Each tine of a grab's narrow jaw is the end of a 30 mm side plate and needs stiffening on its outer face near the tooth. Origin at the jaw's pivot, x outward, y up.

The tine's inner edge is an arc of radius 580 about (175, −690). Its outer edge is an arc of radius 730 from (642, −15) to (786, −488). It ends at y −488, between x 718 and 786. There the tooth adapter's two legs are let into its edges, flush with the face, leaving 39 mm of plate between them.

A 25 mm thick belly plate lies along the inner arc and ends at 61° about the same centre; it stands 16 mm out of the face. A ram pin collar, 78 mm across, sits at (534, −57). The other jaw's ribs pass 42 mm off the face.

One tooth may take 24 kN, 164 mm below the tine's end, among stones. 240 a year.

The weak place is the tine's end, where the adapter leaves 39 mm of plate. There 24 kN × 164 mm = 3.9 kN m would put 518 MPa on that strip alone. A 15 mm doubler, 58 mm wide at its foot, laps over both legs and makes the section more than twice as stiff.

Stones scrape this face, so it is wear steel of 450 HB, laser-cut and welded with preheat. At 15 mm it stays clear of the other jaw's ribs.

Its edges follow the tine's: 2 mm inside the inner edge, where both are welded over together, and 8 mm inside the outer edge at the foot, widening to 14 mm at the top, which leaves a land for a fillet. A hole near the foot takes a plug weld into the plate between the legs. To fuse surely at the bottom, a plug weld needs a hole at least 8 mm wider than the plate is thick, so this one is 23 mm across; a 12 mm hole would be 11 mm too narrow. It sits at (750, −460), where it stays at least 10 mm clear of both legs.

The upper end tapers to 23 mm against the belly plate's end, so stiffness fades out gradually, and passes 28 mm clear of the collar.

The model, in OpenSCAD:

```openscad
// Narrow doubler. Laps over the adapter's legs, and is plug-welded beside them.

$fn = 96;

OPENING = 1650;
PIVOT_X = 77;
PIVOT_Z = 652;
DOUBLER_T = 15;
PLUG_D = DOUBLER_T + 8;  // the narrowest hole in which a plug weld surely fuses at the bottom
LAND = 8;
BELLY_R = 580;
BELLY_T = 25;
TOOTH_L = 146;
TOOTH_TIP = 8;
ADAPTER_H = 18;
TINE_X = OPENING / 2 - PIVOT_X + TOOTH_TIP / 2;
TINE_END = TOOTH_L + ADAPTER_H - PIVOT_Z;
TINE_HALF = 34;

// narrow jaw
back_r = 730;
inner_r = BELLY_R;
belly_centre = [175, -690];
belly_to = 61;

// doubler
inner_land = 2;
foot = [TINE_HALF - 2, TINE_HALF - LAND];
notch = [598, -101];
crest = [616, -66];
corner = [660, -66];
notch_r = 30;
crest_r = 25;
corner_r = 25;
arc_steps = 48;

function polar(radius, angle, centre = [0, 0]) = centre + radius * [cos(angle), sin(angle)];
function belly_point(depth, angle) = polar(BELLY_R + depth, angle, belly_centre);
function unit(v) = v / norm(v);
function bearing(v) = atan2(v.y, v.x);

// Points of an arc; first = 1 leaves out its starting point.
function arc(centre, radius, from, to, first = 0) =
    [for (i = [first : arc_steps]) polar(radius, from + (to - from) * i / arc_steps, centre)];

// Centre of the short arc from a to b. The radius is positive if it turns clockwise.
function arc_centre(a, b, radius) =
    let (d = b - a)
    (a + b) / 2 + sign(radius) * sqrt(radius * radius - d * d / 4) * unit([d.y, -d.x]);

// Rounding of the corner at p between two straight edges.
function rounded(before, p, after, radius) =
    let (
        u = unit(before - p),
        v = unit(after - p),
        half = acos(u * v) / 2,
        centre = p + radius / sin(half) * unit(u + v),
        tangent = radius / tan(half)
    )
    arc(centre, radius, bearing(p + tangent * u - centre), bearing(p + tangent * v - centre));

point = [for (depth = [BELLY_T, 2]) belly_point(depth, belly_to - 0.2)];
foot_inner = [TINE_X - foot[0], TINE_END];
foot_outer = [TINE_X + foot[1], TINE_END];

inner_arc_r = inner_r + inner_land;
inner_centre = arc_centre(point[1], foot_inner, inner_arc_r);

back_arc_r = back_r - LAND;
back_centre = arc_centre(foot_outer, corner, -back_arc_r);

// The corner's rounding touches the back arc from inside and the level top edge from below.
corner_rise = corner.y - corner_r - back_centre.y;
corner_centre = back_centre + [sqrt(pow(back_arc_r - corner_r, 2) - pow(corner_rise, 2)), corner_rise];
corner_angle = bearing(corner_centre - back_centre);

module outline() {
    polygon(concat(
        [point[0]],
        arc(inner_centre, inner_arc_r, bearing(point[1] - inner_centre), bearing(foot_inner - inner_centre)),
        arc(back_centre, back_arc_r, bearing(foot_outer - back_centre), corner_angle),
        arc(corner_centre, corner_r, corner_angle, 90, first = 1),
        rounded(corner, crest, notch, crest_r),
        rounded(crest, notch, point[0], notch_r)
    ));
}

module tine_doubler() {
    linear_extrude(DOUBLER_T)
        difference() {
            outline();
            translate([TINE_X - 2, TINE_END + 28])
                circle(d = PLUG_D);
        }
}

tine_doubler();
```
